This is the outer member of an exoskeleton's telescopic thigh. Its lower mouth is the datum, and its top end lies 162 mm above that. A tongue 29.8 mm wide enters the top by 28 mm, with four M5 threads, 18 mm across and 14 mm along, centred 148 mm up on the body side. The tongue's last 15 mm are only 6.3 mm thick and lie on the body-side wall. A bar of 29.6 × 12.6 mm slides in from below, its end thinned to pass them. Its end stands between 42 and 147 mm up, in steps of 15. M6 threads for the lock screw go right through the bar every 15 mm, the topmost 29 mm below its end. On the outer side a block brings an M6 lock screw for the bar, 13 mm up and 8.5 mm off the middle, and two M4 stop screws, 8 and 18 mm up and 8.5 mm off the other way. The hip drives the leg with 82 N m at peak. Staff must see when the bar is nearly out. 40 a year, worn indoors next to clothing.

The bar needs a long, straight, constant hole, which is what extruded tube offers. The piece is sawn to 162 mm and drilled in a jig.

The inside is 30 × 13 mm, 0.4 mm more than the bar. The lock screw takes up that play in the thickness by drawing the bar against the outer wall. Across the width the 0.4 mm stays, and only the screw's friction holds the bar there. With 2.5 mm walls the tube is 35 × 18 mm, its wide side in the plane of walking. The peak torque bends it to 82 000 / 2003 mm³ = 41 MPa, which 6061-T6 bears several times over.

The holes for the lock and stop screws go through the outer wall only. The four 5.5 mm holes for the tongue go through the body-side wall only. Two 3.2 mm sight holes, 57 and 72 mm up on the stop screws' side, go right through. The bar's end shows in them as it nears its last settings, before the overlap falls to 42 mm. On the lock screw's side such holes would mislead: while the bar's end stands 87 mm up or higher, its M6 threads come within 1 mm of one or both, which would then look open as if the bar were nearly out. No thread passes the two on the stop screws' side, and they are enough.

The model, in CadQuery:

```python
"""Thigh sleeve."""

import cadquery as cq

CLEAR = {3: 3.4, 4: 4.5, 5: 5.5, 6: 6.6, 8: 9.0}
SLEEVE_W = 35
SLEEVE_T = 18
SLEEVE_WALL = 2.5
SLEEVE_R = 1.5
SLEEVE_TOP = 52
THIGH_MOUTH = 214
STEP = 15
SIGHT_D, SIGHT_FROM = 3.2, 57
TONGUE_L = 28
TONGUE_SCREWS = (18, 14)
LOCK_AT = (-8.5, 13)
STOP_X = 8.5
STOP_Y = (8, 18)

length = THIGH_MOUTH - SLEEVE_TOP
sights = 2

bore = (
    cq.Workplane("XZ")
    .rect(SLEEVE_W - 2 * SLEEVE_WALL, SLEEVE_T - 2 * SLEEVE_WALL)
    .extrude(-length)
)
tube = (
    cq.Workplane("XZ")
    .rect(SLEEVE_W, SLEEVE_T)
    .extrude(-length)
    .edges("|Y")
    .fillet(SLEEVE_R)
    .cut(bore)
)

top = cq.Workplane("XY", origin=(0, 0, SLEEVE_T / 2))
lock_hole = top.pushPoints([LOCK_AT]).circle(CLEAR[6] / 2).extrude(-SLEEVE_WALL)
stop_holes = (
    top.pushPoints([(STOP_X, y) for y in STOP_Y])
    .circle(CLEAR[4] / 2)
    .extrude(-SLEEVE_WALL)
)
tongue_holes = (
    cq.Workplane("XY", origin=(0, length - TONGUE_L / 2, 0))
    .rarray(*TONGUE_SCREWS, 2, 2)
    .circle(CLEAR[5] / 2)
    .extrude(-SLEEVE_T / 2)
)
# the bar's end shows in these holes when it is nearly out; its threads pass on the lock screw's side
sight_holes = (
    top.pushPoints([(STOP_X, SIGHT_FROM + k * STEP) for k in range(sights)])
    .circle(SIGHT_D / 2)
    .extrude(-SLEEVE_T)
)

result = tube.cut(lock_hole).cut(stop_holes).cut(tongue_holes).cut(sight_holes)
```
